Each of our robots has two spring balancers, so we need 300 of these pistons a year. A compression spring in a steel tube pushes on the piston, and the piston pulls a rod that runs back through the spring.

Datum: the face that the spring presses, on the tube's axis. The tube's bore is 69 mm. The spring is 66 mm outside, of wire up to 12 mm, and pushes with up to 7.1 kN. The rod has a shoulder of 17.5 mm at the datum. Behind it come a 4 mm thread relief and then 18 mm of M16 thread.

The piston travels about 85 mm, slowly, many times an hour for years. It has to guide the rod's end without scoring the tube, which is plain steel and closed against paint. Toward the tube's foot there is room for 25 mm behind the datum.

This is a thick disc with a thread, but it slides in steel, so the material matters. Cast iron runs on a steel tube without seizing, helped by its graphite; a steel piston would be more likely to score it. Continuously cast bar is dense, and one turning job with a tapped hole finishes the piece.

At 68.6 mm it has 0.4 mm of play in the bore and still covers the whole end of the 66 mm spring.

The thickness is 18 mm. Behind the rod's relief 14 mm of thread then engage, and the 7.1 kN shears them at about 13 MPa. The spring presses at a mean radius of 27 mm and the thread holds at 8. Taken as a cantilever, that gives 7,100 x 19 / (2π x 8) = 2,680 N mm per mm, and 6 x 2,680 / 18² = 50 MPa, modest for iron.

Chamfered edges help it into the tube.

CAD program (build123d, mm):

```python
"""Balancer piston. The spring presses the face at z = 18, the brief's datum; z = 0 is the face toward the tube's foot."""

from typing import NamedTuple
from build123d import *

EDGE = 0.5  # lead-in
G14, G38, G12, G34 = 13.157, 16.662, 20.955, 26.441  # pipe threads to ISO 228
PITCH = {3: 0.5, 4: 0.7, 5: 0.8, 6: 1, 8: 1.25, 10: 1.5, 12: 1.75, 16: 2, G14: 1.337, G38: 1.337, G12: 1.814, G34: 1.814}
ROD_THREAD = 16
PISTON = (68.6, 18)


class Holes(NamedTuple):
    """A pattern of holes that go into a face, against its normal."""
    face: Plane
    spots: list
    d: float
    depth: float
    kind: str = "drill"  # drill, ream or tap
    through: bool = True
    sink: tuple = ()  # counterbore: diameter, depth


def tapped(face, spots, size, depth, through=False):
    return Holes(face, spots, size, depth, "tap", through)


def above(z):
    return Plane.XY.offset(z)


def pilot_drill(holes):
    """Diameter and full depth of the drill that opens these holes."""
    if holes.kind == "tap":
        core = holes.d - PITCH[holes.d]
        return round(core + 0.001, 1) if core < 13 else round(core * 2) / 2, holes.depth + 3 * PITCH[holes.d]
    return (round(holes.d - (0.2 if holes.d < 13 else 0.5), 1), holes.depth + 1) if holes.kind == "ream" else (holes.d, holes.depth)


def broken(outside, inside=(), edge=EDGE):
    """The half section (radius, z) of a turned piece, from its steps (diameter, z), with its square edges chamfered."""
    inside = inside or [(0, outside[0][1]), (0, outside[-1][1])]
    loop = [Vector(d / 2, z) for d, z, *_ in [*outside, *inside[::-1]]]
    points = []
    for before, here, after in zip(loop[-1:] + loop, loop, loop[1:] + loop[:1]):
        a, b = here - before, after - here
        if edge and here.X and a.normalized().cross(b.normalized()).Z > 0.9:
            size = min(edge, 0.45 * a.length, 0.45 * b.length)
            points += [here - a.normalized() * size, here + b.normalized() * size]
        else:
            points.append(here)
    return [(p.X, p.Y) for p in points]


def steps(start, *runs):
    """A stepped outline that begins at z = start; each run is a diameter and the z at which it ends."""
    ends = [start, *(z for _, z in runs)]
    return [(d, z) for (d, _), pair in zip(runs, zip(ends, ends[1:])) for z in pair]


def half_section(outside, inside=(), edge=EDGE):
    with BuildSketch(Plane.XZ) as section:
        Polygon(*broken(outside, inside, edge), align=None)
        for d, z, blend in (row for row in outside if len(row) == 3):
            fillet(section.vertices().sort_by_distance((d / 2, z))[0], blend)
    return section.sketch


def drill(*patterns):
    """Cuts hole patterns into the part that is being built."""
    for holes in patterns:
        d, depth = pilot_drill(holes)
        outline = steps(-holes.depth, *([(holes.d, -holes.sink[1]), (holes.sink[0], 0)] if holes.sink else [(holes.d, 0)]))
        if not holes.through:
            outline = [(0, -depth - 0.3 * d), *(steps(-depth, (d, -holes.depth)) if holes.kind != "drill" else []), *outline]
        with BuildPart() as tool:
            with BuildSketch(Plane.XZ):
                Polygon(*([(0, -holes.depth)] if holes.through else []), *((d / 2, z) for d, z in outline), (0, 0), align=None)
            revolve(axis=Axis.Z)
        with Locations(holes.face), Locations(*holes.spots):
            add(tool.part, mode=Mode.SUBTRACT)


PISTON_SECTION = half_section(steps(0, PISTON))
PISTON_THREAD = tapped(above(PISTON[1]), [(0, 0)], ROD_THREAD, PISTON[1], True)

with BuildPart() as piston:
    revolve(PISTON_SECTION, Axis.Z)
    drill(PISTON_THREAD)

result = piston.part
```
